People near our sweeping robot should see at a glance that it's on. There are small lamps under its steel deck, and we need the piece on top that turns them into one glowing line.

Take the centre of the line as the origin, x forward. The lamps shine up through seven 3 mm holes on a radius of 68, from −75 to +75 degrees in steps of 25. The deck ends in a straight edge at x = 8. Beyond a 4 mm seam the line goes on across a lid, and should catch some light from yours. A scanner comes up through a round hole in the deck, whose front edge is 64.8 from the origin. Its beam passes 19 mm above the deck.

The top gets wiped and leaned on. 500 a year.

Seven dots have to read as one line, which calls for a material that scatters light along itself: opal acrylic. It is a flat arc 1.5 mm thick, cut by laser from sheet, so it needs no tool at 500 a year.

Over the seven holes alone, opal doesn't give that one line. They lie 29.7 mm apart, and 1.5 mm of opal spreads their light by only a few millimetres, so seven dots still show. The deck's designer is therefore asked for 3 mm holes every 4 degrees from −80 to +80, 41 in all, over a strip that has a lamp under each and runs to 82 degrees both ways. That leaves 1.7 mm of steel between holes, which the opal can bridge.

The arc is 5 mm wide on the 68 mm radius, and covers each 3 mm hole with 1 mm to spare on both sides. Its inner edge, at 65.5, just clears the scanner's opening in front. Lying 1.5 mm high on the steel, it is supported all over when somebody leans on it, and it is far below the beam. A thin film of clear neutral-cure silicone bonds it to the deck, so that a cloth doesn't push it off.

It runs to 82.8 degrees each way, which brings its ends to the deck's edge without hanging over the seam. The end faces are left bare, so that light leaves through them towards the part of the line on the lid. That too needs the new holes: the last of the seven stops 7.8 mm short of the end, too far for the opal to carry much light, while the one at 80 degrees stops 1.8 mm short.

The part in FreeCAD (millimetres):

```python
"""Light ring."""

import math
import FreeCAD as App
import Part
from FreeCAD import Vector

SEAM = 4
RING_X = -6
RING_R = 68
RING_W = 5
RING_T = 1.5


def polar(r, angle):
    return r * math.cos(math.radians(angle)), r * math.sin(math.radians(angle))


def sector(r0, r1, z0, z1, a0, a1):
    points = [Vector(*polar(r, a0), z) for r, z in ((r0, z0), (r1, z0), (r1, z1), (r0, z1), (r0, z0))]
    return Part.Face(Part.makePolygon(points)).revolve(Vector(0, 0, 0), Vector(0, 0, 1), a1 - a0)


RING_FRONT = math.degrees(math.acos((SEAM / 2 + 0.5 - RING_X) / RING_R))
a0 = -RING_FRONT
a1 = RING_FRONT
t = RING_T
z = 0

result = sector(RING_R - RING_W / 2, RING_R + RING_W / 2, z, z + t, a0, a1)
Part.show(result)
```
